This part carries the blade of a tape cutter and is pushed 10 mm forward past a pressure roller by a small air cylinder. Sideways positions are from the roller's axis, in mm.

- The roller's radius is 11.5, and the carrier passes right beside it.
- The blade is 26 wide and 0.6 thick. Its flat foot spans 13.8 to 26, faces forward and has a hole for an M4 screw at 20. It must sit square and be changed from the front.
- The cylinder's rod has an M3 end, 5 long, at 27.5.
- A 4 mm guide pin at 38 points backward, parallel to the rod, and stops the carrier from turning.
- Two plates enclose it. They are 28 apart up to 32 from the roller's axis, and 18 apart beyond.
- The cut takes about 20 N.
- 100 a year; dust and tape adhesive are present.

The two gaps between the plates give the carrier two widths. Its nose, up to 26 mm from the roller's axis, is 26 mm wide. It backs the whole blade and runs 1 mm off each plate. The arm that reaches out to the guide pin is 12 mm thick and clears the closer plates by 3 mm each.

The nose begins at 12.7 mm, which leaves 1.2 mm to the roller. There a lip, 1 mm wide, stands 0.6 mm proud, level with the blade. The blade's foot rests against it with 0.1 mm of play, so one M4 screw from the front is enough and the edge stays square.

The rod's M3 thread enters from behind, 1.5 mm from the blade's plane, so the push hardly tilts the carrier. The pin is held over the arm's full depth of 9 mm, in a bore slightly over size for adhesive.

It is milled from 6061 on both sides, then drilled from front and back. The blade's seat is milled from the front too, in the same setup as its screw hole: a cutter from the side would leave its radius in the lip's corner, and the foot would ride up on it.

The model, in FreeCAD:

```python
"""Knife carrier, drawn back. Forward is -X; the roller's axis stands at x = -69, y = 0, and z = 0 is midway between the plates."""

import FreeCAD as App
import Part
from FreeCAD import Vector
from math import radians, tan

PITCH = {3: 0.5, 4: 0.7, 5: 0.8, 6: 1, 8: 1.25, 12: 1}  # M12 is fine pitch
CORE = {3: 2.5, 4: 3.3, 5: 4.2, 6: 5, 8: 6.8, 12: 11}
POINT = tan(radians(20)) / 2  # height of a 140 degree drill point over its diameter
LEAD_IN = 0.4
TIGHT = 0.02
DOWEL_D = 4
HEAD_GAP = 18
KNIFE_Y = 27.5
KNIFE_PIN_Y = 38
KNIFE_ROD_END = 5
KNIFE_NOSE_X, KNIFE_ARM_X, KNIFE_BACK_X, CARRIER_Y, BLADE_Y, BLADE_SCREW_Y = -66, -56.5, -47.5, 12.7, 26, 20
BLADE_T = 0.6
BLADE_W = 26
BLADE_LIP_Y = 13.7


def outline(*corners):
    """A polygon through (x, y) or (x, y, corner radius), with right angles at the rounded corners and a sharp first corner."""
    points = [Vector(c[0], c[1], 0) for c in corners]
    edges = []
    here = points[0]
    for i in range(1, len(corners)):
        p = points[i]
        if len(corners[i]) == 3:
            r = corners[i][2]
            u = (points[i - 1] - p).normalize()
            v = (points[(i + 1) % len(points)] - p).normalize()
            start, end = p + u * r, p + v * r
            middle = p + (u + v) * (r * (1 - 0.5 ** 0.5))
            edges.append(Part.LineSegment(here, start).toShape())
            edges.append(Part.Arc(start, middle, end).toShape())
            here = end
        else:
            edges.append(Part.LineSegment(here, p).toShape())
            here = p
    edges.append(Part.LineSegment(here, points[0]).toShape())
    return Part.Face(Part.Wire(edges))


def extrude_both(face, amount):
    return face.translated(Vector(0, 0, -amount)).extrude(Vector(0, 0, 2 * amount))


def bored(origin, inward, d, depth):
    return Part.makeCylinder(d / 2, depth, origin, inward)


def seat(origin, inward, d, depth):
    """A fitted bore with a lead-in."""
    lead_in = Part.makeCone(d / 2 + LEAD_IN, d / 2, LEAD_IN, origin, inward)
    return bored(origin, inward, d, depth).fuse(lead_in)


def drilled(origin, inward, d, depth):
    point = Part.makeCone(d / 2, 0, d * POINT, origin + inward * depth, inward)
    return bored(origin, inward, d, depth).fuse(point)


def tapped(origin, inward, d, depth):
    """A blind thread over a core hole that runs three pitches deeper."""
    core = drilled(origin, inward, CORE[d], depth + 3 * PITCH[d])
    return bored(origin, inward, d, depth).fuse(core)


nose, arm, back, top = KNIFE_NOSE_X, KNIFE_ARM_X, KNIFE_BACK_X, KNIFE_PIN_Y + 4
part = extrude_both(outline((nose - BLADE_T, CARRIER_Y), (back, CARRIER_Y, 1), (back, BLADE_Y, 1), (nose, BLADE_Y), (nose, BLADE_LIP_Y), (nose - BLADE_T, BLADE_LIP_Y)), BLADE_W / 2)
part = part.fuse(extrude_both(outline((arm - 6, 20), (back, 20), (back, top, 1), (arm, top, 1), (arm, BLADE_Y, 4.5), (arm - 6, BLADE_Y)), HEAD_GAP / 2 - 3)).removeSplitter()
part = part.cut(tapped(Vector(nose, BLADE_SCREW_Y, 0), Vector(1, 0, 0), 4, 6.5))
part = part.cut(tapped(Vector(back, KNIFE_Y, 0), Vector(-1, 0, 0), 3, KNIFE_ROD_END + 1))
part = part.cut(seat(Vector(back, KNIFE_PIN_Y, 0), Vector(-1, 0, 0), DOWEL_D + TIGHT, back - arm))

result = part.removeSplitter()
Part.show(result)
```
